In a walking toy robot, this link joins a motor-driven crank to the thigh and rocks it. Sideways distances are from the robot's centre plane.

- Crank pin: 4 mm steel, on a 9 mm throw, turning endlessly at 40 rpm.
- Thigh pin: 3 mm steel, parallel to the first and 34 mm from it. Its free end comes in from outside as far as 20.1 mm.
- The crank's boss ends at 18.8 mm. On the other side, the thigh's boss begins at 26.2 mm and the next link on the crank pin at 26.3 mm.
- A fixed guard of 25.2 mm radius, centred on the crank's axis, arches over the crank. A 12 mm gap must remain, so that no finger is nipped.
- Push and pull of 64 N when a leg is held with the crank square to this link, more near dead centre.
- No oiling in service. 40,000 a year.

Both pins run dry in this link for the toy's life, so I make it of acetal and let the material be the bearing. The finger gap sets the upper eye: 25.2 - 9 - 12 leaves a radius of 4.2 mm. With a bore of 4.2 mm diameter, 2.1 mm of wall remains. The lower eye has a 3.8 mm radius round a 3.2 mm bore.

I fill the lane with a width of 7 mm, which leaves 0.2 mm to the crank and to the thigh. The thigh pin reaches 5.9 mm into it, but the bore is at its size for only 2.8 mm of that and widens toward its mouths. Until it has worn in, 64 N gives 64 / (3 x 2.8) = 7.6 MPa there, which acetal bears, as it yields at about 65 MPa.

A solid bar of this width would sink and warp in the mould. Pockets from both sides core it to a 2 mm web, so the section is an I. The parting lies at mid-width, with draft to both sides, and each bore has lead-ins for its pin.

The model, in build123d:

```python
"""Coupler. The crank pin's axis is the x axis, and the thigh pin lies 34 below it. x = 0 is mid-width, 22.5 from the robot's centre plane."""

from math import acos, atan2, cos, degrees, dist, radians, sin
from build123d import *

DRAFT = 0.7
PIN = 3.0
AXLE = 4.0
RUN = 0.2
BORE_TAPER = 0.02
LEAD_IN = 0.3
COUPLER_L = 34.0
BAR_W = 4.0
CUT = Mode.SUBTRACT


def spot(axis, p, t):
    return {"x": Vector(t, p[0], p[1]), "y": Vector(p[0], t, p[1]), "z": Vector(p[0], p[1], t)}[axis]


def polar(centre, radius, angle):
    return centre[0] + radius * cos(radians(angle)), centre[1] + radius * sin(radians(angle))


def turned(axis, centre, *steps):
    """A solid of revolution through steps (diameter, place on the axis)."""
    line = [(0, steps[0][1]), *steps, (0, steps[-1][1])]
    line = [p for p, q in zip(line, line[1:] + [None]) if p != q]
    section = Face(Wire.make_polygon([spot(axis, (centre[0] + d / 2, centre[1]), t) for d, t in line]))
    return Solid.revolve(section, 360, Axis(spot(axis, centre, 0), spot(axis, (0, 0), 1)))


def bore(axis, centre, d, a, b):
    """A through hole for a pin: 2.8 long at its size, with the least draft and a lead-in toward both mouths."""
    a, b = sorted((a, b))
    mid, wide = (a + b) / 2, d + BORE_TAPER * ((b - a) / 2 - 1.4 - LEAD_IN)
    mouth = wide + 2 * LEAD_IN
    return turned(axis, centre, (mouth, a - 0.5), (mouth, a), (wide, a + LEAD_IN), (d, mid - 1.4), (d, mid + 1.4), (wide, b - LEAD_IN), (mouth, b), (mouth, b + 0.5))


def belt(axis, eyes, t):
    """The sketch that a band takes round circles (u, v, radius), given anticlockwise; a negative radius is a hollow."""
    runs = []
    for p, q in zip(eyes, eyes[1:] + eyes[:1]):
        out = degrees(atan2(q[1] - p[1], q[0] - p[0]) - acos((p[2] - q[2]) / dist(p[:2], q[:2])))
        runs.append((polar(p, p[2], out), polar(q, q[2], out), out))
    edges = []
    for eye, before, after in zip(eyes, runs[-1:] + runs, runs):
        sweep = (after[2] - before[2]) % 360 - 360 * (eye[2] < 0)
        if eye[2]:
            edges.append(Edge.make_three_point_arc(*(spot(axis, p, t) for p in (before[1], polar(eye, eye[2], before[2] + sweep / 2), after[0]))))
        edges.append(Edge.make_line(spot(axis, after[0], t), spot(axis, after[1], t)))
    return Face(Wire(edges))


def link(axis, eyes, a, b, draft=None):
    """A drafted extrusion of a band's sketch from a to b."""
    sketch, way = belt(axis, eyes, a), spot(axis, (0, 0), b - a)
    sketch = sketch if sketch.normal_at().dot(way) > 0 else -sketch
    return Solid.extrude(sketch, way) if draft == 0 else Solid.extrude_taper(sketch, way, draft or DRAFT)


def beam(eyes, x, half=BAR_W):
    """A link that is drafted both ways from its parting at x."""
    return [link("x", eyes, x, x + half), link("x", eyes, x, x - half)]


def pockets(eyes, x, half=BAR_W):
    """Coring on both sides of a link, down to a web of 2."""
    return [link("x", eyes, x + way * (half + 0.5), x + way) for way in (1, -1)]


with BuildPart() as part:
    add(beam([(0, 0, 4.2), (0, -COUPLER_L, 3.8)], 0, 3.5))
    add(pockets([(0, -6.4, 2.2), (0, 5.6 - COUPLER_L, 2)], 0, 3.5), mode=CUT)
    add([bore("x", (0, 0), AXLE + RUN, -3.5, 3.5), bore("x", (0, -COUPLER_L), PIN + RUN, -3.5, 3.5)], mode=CUT)

result = part.part
```
